Two taper roller bearings, 40 x 68 x 19 mm, stand back to back in a robot's wrist pivot, and something must hold their inner rings apart so that the preload is right. The rings slide on a 40 mm shaft. With the pivot's middle as datum, their facing ends lie at ±19 mm, give or take the tolerances of housing and circlips. Anything that touches them must stay within the bearings' abutment diameter of 45 mm, or it meets the cages. A screw clamps the stack with up to 30 kN. The pivot is greased and sealed, and 300 robots a year have one each.

Preload depends on this part's length, so it must be stiff, flat and easy to correct. It is a plain sleeve turned and parted from heat-treated 42CrMo4 and ground on both faces. The fitter grinds it to suit each pivot, at about 38 mm. It is supplied 39 mm long, and ground down from there. At 38 mm exactly it would have no stock for that: the width tolerances of the two bearings alone can ask for about 0.6 mm more, and a sleeve that is too short lets the screw overload them. The other 0.4 mm is for the housing and the circlips.

The outside takes the whole 45 mm that the cages allow, and the bore is 40.2 mm, so it slides over the shaft without guiding on it. That leaves 321 mm² of section: 30,000 / 321 = 93 MPa, far below yield.

Under full clamping it shortens by 30,000 x 38 / (321 x 210,000) = 0.017 mm. That counts in a taper bearing's preload, so the setting is checked with the screw tight.

CAD program (build123d, mm):

```python
"""Wrist spacer as supplied, before it is ground to suit its pivot; z = 0 is on one end face, 19 mm from the pivot's middle."""

from types import SimpleNamespace as Sizes
from build123d import *

P7 = 0.03
WRIST_BRG = Sizes(bore=40, od=68, seat=68 - P7, wide=19, cup=14.5, rollers=22, slope=14, apex=114, seal=50, seal_w=8, clip=2.5, groove=71, slot=2.65,
                  spacer=(40.2, 45, 38))  # 32008; the spacer's length is the nominal fitted one
GRIND_STOCK = 1  # the fitter grinds the spacer down from here to set the preload
UP = (Align.CENTER, Align.CENTER, Align.MIN)
ORIGIN = [(0, 0)]


def disc(d, z0, z1, at=ORIGIN, mode=Mode.ADD):
    with Locations(*[(x, y, min(z0, z1)) for x, y in at]):
        Cylinder(d / 2, abs(z1 - z0), align=UP, mode=mode)


def bore(d, z0, z1, at=ORIGIN):
    disc(d, z0, z1, at, Mode.SUBTRACT)


brg = WRIST_BRG

inner, outer, long = brg.spacer
with BuildPart() as spacer:
    disc(outer, 0, long + GRIND_STOCK)
    bore(inner, 0, long + GRIND_STOCK)

result = spacer.part
```
